Inside a mopping robot's swivelling wheel carrier, a pinion on the lower end of the vertical drive shaft turns a gear beside it one to one. Measured upward from the end of that knurled 2.5 mm shaft, the gear's 11 teeth (module 0.6, 20°, +0.2 shift) span −1.6 to 2.1 mm at 6.8 mm centre distance; the carrier's underside, with the 2.7 mm hole that the shaft passes through, is at 5.7 mm, and wider teeth on that same gear turn below −1.6 mm. The shaft gives 88 N mm at stall and turns at about 200 rpm in a damp place; when the robot is lifted, the carrier and wheels, about 50 g, hang on this pinion, of which 100,000 are made a year.

Equal speed calls for the same 11 teeth as the neighbour, with the same +0.2 shift to suit the 6.8 mm centres.

At stall, the teeth carry 88 / 3.3 = 27 N. Over a 3 mm face that is about 50 MPa with a form factor of 0.3, which acetal bears briefly but not for long. Acetal also keeps its size in the damp, and moulding gives teeth and bore in one shot.

The lower end is closed by a 1 mm floor, against which the shaft bottoms. Above the teeth, a hub 4.8 mm across at its top lengthens the press fit to 5.4 mm.

The hub ends 0.3 mm below the carrier. In use nothing rubs there; when the robot is lifted, the carrier comes to rest on this face.

CAD program (OpenSCAD, mm):

```openscad
/*
Turret pinion. The sun of the turret, which is the wheel carrier. When the robot is lifted, the turret hangs on its hub.

Its closed lower end lies on z = 0, so the end of the shaft, from which the brief measures, is at z = 1.
*/

$fn = 96;
eps = 0.01;

FINE = 0.5;  // degrees: ribs, bosses and bores
PRESS = 0.04;
END_FLOAT = 0.3;
PRESSURE_ANGLE = 20;
BACKLASH = 0.14;
SUN = 11;
SUN_FORM = [0.6, 0.2, 1];  // module, shift, addendum
SHAFT_D = 2.5;
SHAFT_Z = 27.6;
CAP_D = 4.8;  // closed hubs: each is pressed on until its shaft bottoms
CAP_T = 1;
PIVOT_FOOT = 33.3;
SUN_Z = SHAFT_Z - CAP_T;
SUN_FACE = 3;
top = PIVOT_FOOT - END_FLOAT - SUN_Z;

function lean(height, angle) = height * tan(angle);

function polar(r, a) = [r * cos(a), r * sin(a)];

// The involute function, in degrees.
function involute(a) = tan(a) * 180 / PI - a;

function circumcentre(p, q, r) =
    let (b = q - p, c = r - p, bb = b * b, cc = c * c)
    p + [c.y * bb - b.y * cc, b.x * cc - c.x * bb] / (2 * (b.x * c.y - b.y * c.x));

// Points on the arc from p through q to r, which must not cross the -x direction from its centre.
function arc(p, q, r, steps = 12) =
    let (
        c = circumcentre(p, q, r),
        from = atan2(p.y - c.y, p.x - c.x),
        to = atan2(r.y - c.y, r.x - c.x)
    )
    [for (i = [0 : steps]) c + polar(norm(p - c), from + (to - from) * i / steps)];

// A drafted boss: d across at its tip, wider at its root.
module stud(d, root, tip, draft = FINE) {
    translate([0, 0, root])
        cylinder(h = tip - root, r1 = d / 2 + lean(tip - root, draft), r2 = d / 2);
}

// A bore from z0 up to its mouth at z1, with a chamfer there.
module bore(d, z0, z1) {
    translate([0, 0, z0])
        cylinder(h = z1 - z0 + eps, d = d);
    translate([0, 0, z1 - 0.4])
        cylinder(h = 0.4 + eps, r1 = d / 2 - 0.1, r2 = d / 2 + 0.3 + eps);
}

// Involute teeth, the first centred on that angle.
module gear_outline(teeth, first, form) {
    size = form[0];
    shift = form[1];
    addendum = form[2];
    pitch = size * teeth / 2;
    base = pitch * cos(PRESSURE_ANGLE);
    root = pitch - size * (1.25 - shift);
    tip = pitch + size * (addendum + shift);
    start = max(base, root);
    thickness = size * (PI / 2 + 2 * shift * tan(PRESSURE_ANGLE)) - BACKLASH / 2;

    function flank(r) = polar(r,
        thickness / (2 * pitch) * 180 / PI + involute(PRESSURE_ANGLE)
        - involute(acos(min(base / r, 1))));

    side = concat([flank(root - 0.5)], arc(flank(start), flank((start + tip) / 2), flank(tip)));
    other = [for (i = [len(side) - 1 : -1 : 0]) [side[i].x, -side[i].y]];

    circle(root);
    for (i = [0 : teeth - 1])
        rotate(first + i * 360 / teeth)
            polygon(concat(side, other));
}

difference() {
    union() {
        linear_extrude(SUN_FACE)
            gear_outline(SUN, 90, SUN_FORM);
        stud(CAP_D, SUN_FACE, top);
    }
    bore(SHAFT_D - PRESS, CAP_T, top);
}
```
